- Stiffener for the outer wall of an air shower cabinet's upper bay. Each of the two cabinets has two, upright, 340 mm either side of the wall's middle. In one cabinet they also carry the switchgear plate.
- The wall is flat 1.2 mm DC01, 1000 mm wide, and is powder coated after welding.
- Heights count from the plate's middle. The edges of the decks limit the room to 169 mm above it and 171 mm below.
- The plate is 720 x 280 mm and weighs 5 kg with its gear. On each rib it has two M6 screws, 100 mm above and below the middle, put in from the front. They reach 10.8 mm behind the plate's back and must not touch the wall.
- Dry indoor air.
- 1200 a year, all alike if possible.

The plate weighs little: 5 kg is 49 N, or 12 N a screw. What counts is stiffness, and room for screws that can only be reached from the front.

A hat section gives both. It is laser cut and folded from 1.2 mm DC01, like the wall it is welded to. At 20 mm high its second moment of area is about 8000 mm⁴, while a 70 mm strip of the bare wall, as wide as the rib, has 10 mm⁴. The screws end 9 mm short of the wall.

The crown is 40 mm wide inside, so a pressed-in nut fits with room round it. Two 8.7 mm holes, 200 mm apart, take self-clinching M6 nuts. The feet are 15 mm wide for spot welds.

The rib is 300 mm long, which keeps it clear of both decks' edges. All four ribs have the holes, though one cabinet doesn't use them; that saves a second part.

CAD program (build123d, mm):

```python
"""Bay rib. Stiffens the outer wall of the upper bay, and in one cabinet carries the switchgear plate.
Drawn along y, which points up in the cabinet: y = 0 is level with the plate's middle, and the feet lie on the wall at z = 0."""

from build123d import *

SHEET = 1.2  # rib and wall alike
PLATE = 3  # default depth of holes(); the rib's own go deeper
RIM = 15  # spot-weld flanges
CLINCH = {4: (5.4, 7.9, 2), 6: (8.7, 11, 4)}  # self-clinching nuts: hole, body, height
BAY_RIB_W = 40
BAY_RIB_H = 20
BAY_RIB_L = 300
BAY_RIB_HOLE = 100


def sheet_faces(points, t):
    """Corners and bend radii of a sheet's two faces. One runs through the points, the metal lies to its left;
    a third number is that bend's inside radius, else one thickness."""
    near = [Vector(p[0], p[1]) for p in points]
    ways = [(b - a).normalized() for a, b in zip(near, near[1:])]
    lefts = [Vector(-w.Y, w.X) for w in ways]
    far = [p + (a + b) * (t / (1 + a.dot(b))) for p, a, b in zip(near, lefts[:1] + lefts, lefts + lefts[-1:])]
    bends = [(p[2] if len(p) > 2 else t, a.cross(b).Z > 0) for p, a, b in zip(points[1:], ways, ways[1:])]
    return (near, [r + t * left for r, left in bends]), (far, [r + t * (not left) for r, left in bends])


def folded(points, t=SHEET):
    """Section of a folded or spun sheet."""
    (near, near_radii), (far, far_radii) = sheet_faces(points, t)
    with BuildSketch() as section:
        with BuildLine():
            FilletPolyline(*near, radius=near_radii)
            FilletPolyline(*far, radius=far_radii)
            Line(near[0], far[0])
            Line(near[-1], far[-1])
        make_face()
    return section.sketch


def hat_section(width, height, foot, t=SHEET):
    x = width / 2
    return folded([(-x - foot, 0), (-x, 0), (-x, height - t), (x, height - t), (x, 0), (x + foot, 0)], t)


def holes(points, d, depth=PLATE, on=Plane.XY):
    """Round holes, reaching depth to both sides of the plane."""
    with BuildSketch(on) as circles:
        with Locations(*points):
            Circle(d / 2)
    extrude(circles.sketch, amount=depth, both=True, mode=Mode.SUBTRACT)


with BuildPart() as rib:
    extrude(Plane.XZ * hat_section(BAY_RIB_W, BAY_RIB_H, RIM), amount=BAY_RIB_L / 2, both=True)
    holes([(0, -BAY_RIB_HOLE), (0, BAY_RIB_HOLE)], CLINCH[6][0], BAY_RIB_H)

result = rib.part
```
